Between a robot finger's first link and its tip sits a short link with a hinge at each end, 22 mm apart. Take the nearer hinge as datum, X to the tip, Y to the gripping side.

Both neighbours enter with tongues 7.0 mm wide and hubs of 3.6 mm radius, and turn freely on 2 mm steel pins, 14 mm long and knurled at one end. Each hinge bends 90°; fully bent, the tip (13.8 mm wide) folds against this link. When straight, this link rests on the first link's end face at x = −6.7, and the tip's tongue rests on this link at x = 20.8. These stops must bear a 10 N push toward the back, 40.5 mm from the datum.

Two 1 mm cords pass through. The closing cord (66 N) comes from the back of a 5 mm pulley at (−10.7, 4.3) and leaves over a 2.5 mm radius at (22.9, 6.6). The other (up to 160 N) crosses from the grip side of the first hub to the back of the second, 3.75 mm from each pin.

A return spring, 3.56 mm across and ending in a loop for a 1 mm pin, pulls from (−30.5, −5.0). It is 25.6 mm long between pins when open, and must straighten the first hinge.

Dry indoor use; 800 a year.

Since both neighbours turn on their pins, this link grips them: its cheeks are printed with 1.95 mm holes at both hinges and cleared with a 2.0 mm drill, and each pin's knurl then holds it in one cheek. The cheeks are at least 3.3 mm thick at the pins, either side of pockets 7.5 mm wide, which give the tongues 0.25 mm a side.

A 5 mm wall joins the cheeks and separates the cords. The closing cord has its own 1.5 mm slot with a rounded roof, since it bears there when the finger bends. The crossing cord passes through a lower opening. On the tip's side of the wall the bridge is hollowed to the tip's section, so the tip can fold in fully.

The spring hooks on a 1 mm pin at (−4.9, −4.7), which gives it an arm of about 4.6 mm on the back of the hinge. Over the middle 4.2 mm the lug round that pin is cut to a 1.65 mm radius, so that the coil's end can swing round it. On both sides of that it keeps 1.8 mm and rests on the first link, which stops the hinge when straight. The 10 N push presses it there with 10 × 40.5 / 4.7 = 86 N.

I chose sintered PA12, because the crossing passages would need several slides in a mould.

The model, in build123d:

```python
"""Middle link. Its nearer hinge, the brief's datum, lies at (43.5, 1.7) here; X, Y and their directions are the same.
The pull cord is the closing cord, and the coupling cord the crossing one. FINGER also holds sizes of the neighbours."""

import functools
import math
from types import SimpleNamespace as Sizes
from build123d import *

PIN, HOOK_PIN = 2.0, 1.0
TIGHT = 1.95  # as printed; a 2.0 mm drill then clears it
HOOK_HOLE = 0.95
LEAD_IN = 0.3
CORD_SLIT = 1.5
COIL_ROOM = 4.2
PLAY = 0.25
FAR = 150  # beyond any piece, for cuts that go right through
BASE_FRONT = 6.2
CLOSED_FACE = BASE_FRONT + 0.1  # a size of the first link, which this part does not use
FINGER = Sizes(
    skin=[(-4, 8.25, -5.9, -0.8, 12.3, 2.8), (70, 7.0, -2.9, 1.9, 12.3, 2.6)],  # x, half width, back, crease, top, back bevel
    mid=(43.5, 1.7), last=(65.5, 1.7), tongue=3.5, hub=3.6, cheek=3.8, coupling=3.2,  # the last: floor of the coupling cord's groove at both hinges
    first_side=[(-3.7, -4.8, 1.5), (-3.7, 3.7, 3.6), (CLOSED_FACE, 3.7), (CLOSED_FACE, 13), (30.6, 13), (35.6, 8.2), (37.3, -0.3), (36.8, -1.2), (36.8, -7), (-1.2, -7)],
    first_tongue=[(35, -0.9), (35, 8), (41.3, 8, 1.5), (45.9, 4.2), (43.5, -0.9)],
    second_side=[(38.6, -6), (37.9, -1.4, 2), (40.5, 5.5, 3), (43, 7.4, 4), (50, 9.4, 2), (53.2, 13), (57.8, 13), (57.8, 5.5), (65.5, 5.5), (65.5, -2.1), (64.3, -2.1), (64.3, -6)],
    near_pocket=[(36, -1.1), (40.8, -1.1), (41.2, -2.2), (46, -2.2), (50, 1.2), (50, 14), (36, 14)],
    far_pocket=[(50, 1.2), (64.3, -2.1), (64.3, -6), (72, -6), (72, 14), (55, 14), (55, 4.3), (50, 4.3)],
    floor_groove=[(59, -0.6), (64.6, -2.55), (64.6, -0.6)],
    wall=(50, 55), cord_hole=(6.2, 9.3),
    lobe=[(62.1, 2.6), (64.2, 11, 2.5), (67, 12, 4), (70.8, 12), (70.8, -2.75), (64.3, -3.1), (64.3, -1.5)], lobe_arc=(66.4, 8.3),
    flange=(70, 71.4), tip_half=6.9, tip_top=12,
    nail_plan=[(70, 6.9), (82, 6.8, 30), (92, 5.2, 4.4)], nail_back=[(70, 4.3), (82, 4.2, 30), (92, 3.4, 3)],
    nail_side=[(70, -2.85), (92, -1.5), (92, -0.6), (86, 2.9, 16), (70, 2.9)], nail_levels=(-2.9, 1.9, 2.9), floor=0.2,
    block=[(71, 0), (71, 8), (78, 8, 1.5), (86, 0)], block_half=3.7, rib=[(71, 7), (71, 11.9), (76.6, 11.9, 3.5), (76.6, 7)], rib_half=1.6,
    crossbar=(71.6, -1.4), knot=(72.8, 76.6), clamp=(79, -0.3),
    pad=[(71.4, 6.9, 11.9), (75, 6.87, 11.9), (78, 6.83, 11.6), (81, 6.7, 10.8), (84, 6.3, 9.1), (86.5, 5.7, 6.8), (88.5, 4.9, 4.1), (90, 3.6, 1.2)],  # x, half width, top
    spring_pin=(13, -3.3), spot=3, spring_lug=(38.6, -3.0), channel=-1.1, slit=2.7)  # the last: where the floor of the pull cord's slit starts to rise
FINGER_BLEND = 0.4
CURL_SPRING = Sizes(wire=0.51, outer=3.56, coils=35.5, necks=(1.9, 1.9), holds=(HOOK_PIN, HOOK_PIN), wound_in=2.3)  # 0.68 N/mm, 4.5 to 11 N
PLAN = Plane((0, 0, 0), (1, 0, 0), (0, 1, 0))  # a digit seen from its pad
CUT, KEEP = Mode.SUBTRACT, Mode.INTERSECT
FOOTED = (Align.CENTER, Align.CENTER, Align.MIN)


def outline(corners, plane=Plane.XY):
    """A sketch through corners (x, y) or (x, y, radius)."""
    points, runs = [Vector(c[0], c[1]) for c in corners], []
    for k, (corner, here) in enumerate(zip(corners, points)):
        if len(corner) < 3 or not corner[2]:
            runs.append([here])
            continue
        back, on = (points[k - 1] - here).normalized(), (points[(k + 1) % len(points)] - here).normalized()
        half = math.radians(back.get_angle(on)) / 2
        leg, sag = corner[2] / math.tan(half), corner[2] / math.sin(half) - corner[2]
        runs.append([here + back * leg, here + (back + on).normalized() * sag, here + on * leg])
    edges = []
    for run, following in zip(runs, runs[1:] + runs[:1]):
        edges += [Edge.make_three_point_arc(*run)] if len(run) == 3 else []
        edges.append(Edge.make_line(run[-1], following[0]))
    return plane * Face(Wire(edges))


def slab(corners, low, high, plane=Plane.XY, mode=Mode.ADD):
    """Extrudes an outline from low to high along its plane's normal."""
    extrude(outline(corners, plane.offset(low)), high - low, plane.z_dir, mode=mode)


def block(xs, ys, zs, frame=Location(), mode=Mode.ADD, radius=0):
    slab([(xs[i], ys[j], radius) for i, j in ((0, 0), (1, 0), (1, 1), (0, 1))], *zs, Plane(frame), mode)


def barrel(at, d, low, high, plane=Plane.XY, mode=Mode.ADD):
    with Locations(plane.location * Pos(*at, low)):
        Cylinder(d / 2, high - low, align=FOOTED, mode=mode)


def hole(at, d, low=-FAR, high=FAR, plane=Plane.XY):
    barrel(at, d, low, high, plane, CUT)


def sink(at, level, side, d, wide, plane=Plane.XY):
    """A 90 degree countersink from d out to wide at that level, open toward side."""
    with Locations(plane.location * Pos(*at, level - side * (wide - d) / 2) * Rot(90 - 90 * side, 0, 0)):
        Cone(d / 2, wide / 2 + 0.2, (wide - d) / 2 + 0.2, align=FOOTED, mode=CUT)


def pin_bore(at, d, low, high, mouth=2.8, plane=Plane.XY):
    """A pin's hole with a lead-in at low and at high. Beyond them it opens to a mouth, on whose floor the press punch stops with the pin flush."""
    place, ends = plane.location * Pos(*at), []
    for level, out in ((low, -1), (high, 1)):
        ends.append([(d / 2, level - out * LEAD_IN), (d / 2 + LEAD_IN, level), (mouth / 2, level), (mouth / 2, level + out * 12), (0, level + out * 12)])
    revolve(outline(ends[0][::-1] + ends[1], Plane(place * Plane.XZ.location)), Axis(place.position, plane.z_dir), mode=CUT)


def mirrored(half):
    """A symmetric outline from its half on the +y side."""
    return half + [(c[0], -c[1], *c[2:]) for c in reversed(half)]


def across(half):
    return -half, half


def skin_row(digit, x):
    a, b = digit.skin
    return [p + (q - p) * (x - a[0]) / (b[0] - a[0]) for p, q in zip(a, b)]


def digit_section(x, half, back, crease, top, bevel):
    return outline(mirrored([(back, half - bevel, 0.8), (crease, half), (top, half, 0.85 * half)]), Plane.YZ.offset(x))


def digit_skin(digit):
    loft([digit_section(*row) for row in digit.skin], ruled=True)


def blend_end(link, low, high, radius):
    """Rounds the rim of a link's end, which lies between these two places along it."""
    boxes = {edge: edge.bounding_box() for edge in link.edges()}
    fillet([edge for edge, box in boxes.items() if low <= box.min.X and box.max.X <= high and box.size.X + box.size.Y > 0.001], radius)


def hinge_hole(digit, at):
    """Tight in both cheeks, with a lead-in at each mouth."""
    hole(at, TIGHT)
    for side in (-1, 1):
        sink(at, side * skin_row(digit, at[0])[1], side, TIGHT, PIN + 2 * LEAD_IN)


def hook_hole(at, spot_d):
    """For the 1 x 10 pin that a spring hooks on, with a spot face at each end."""
    pin_bore(at, HOOK_HOLE, *across(5), spot_d)


def second_link(digit, blend):
    gap, (x, y), (wall_from, wall_to) = digit.tongue + PLAY, digit.last, digit.wall
    reach, half = digit.tip_top - y + 0.3, digit.tip_half + 0.3
    with BuildPart() as link:
        digit_skin(digit)
        slab(digit.second_side, *across(12), mode=KEEP)
        blend_end(link, 0, wall_to + 0.1, blend)
        # The bridge is hollowed to the section of the tip, which lies against it when fully bent.
        slab(mirrored([(x + 6, half + 1), (x - reach + half * 0.9, half + 1), (x - reach, half * 0.82, half * 0.78)]), y + digit.cheek, FAR, PLAN, CUT)
        with BuildPart(mode=Mode.PRIVATE) as cheeks:
            digit_skin(digit)
            barrel(digit.last, 2 * digit.cheek, *across(12), mode=KEEP)
            block((x - 0.5, FAR), across(FAR), across(FAR), mode=KEEP)
        add(cheeks.part)
        barrel(digit.spring_lug, 3.6, *across(5.2))
        slab(digit.near_pocket, *across(gap), mode=CUT)
        slab(digit.far_pocket, *across(gap), mode=CUT)  # with the lower hole, for the coupling cord
        slab(digit.floor_groove, *across(1.1), mode=CUT)
        low, roof = digit.cord_hole  # upper hole, for the pull cord, which bears on its rounded roof
        slab([(wall_from - 1, low), (wall_to + 1, low), (wall_to + 1, roof + 2), (wall_to - 0.7, roof, 2), (wall_from + 1.2, roof, 2), (wall_from - 1, roof + 2)], *across(CORD_SLIT / 2), mode=CUT)
        (lug_x, lug_y), lug_r = digit.spring_lug, CURL_SPRING.necks[1] - PLAY  # the coil's end swings round the lug
        slab([(0, -FAR), (lug_x - lug_r, -FAR), (lug_x - lug_r, lug_y + lug_r, lug_r), (lug_x + 4, lug_y + lug_r), (lug_x + 4, lug_y + 4), (0, lug_y + 4)], *across(COIL_ROOM / 2), mode=CUT)
        block((0, lug_x + 2.6), (-FAR, digit.channel + 0.4), across(0.6), mode=CUT)  # slit for the spring's hook
        hinge_hole(digit, digit.mid)
        hinge_hole(digit, digit.last)
        hook_hole(digit.spring_lug, 2)
    return link.part


@functools.cache
def make_middle_link():
    return second_link(FINGER, FINGER_BLEND)


result = make_middle_link()
```
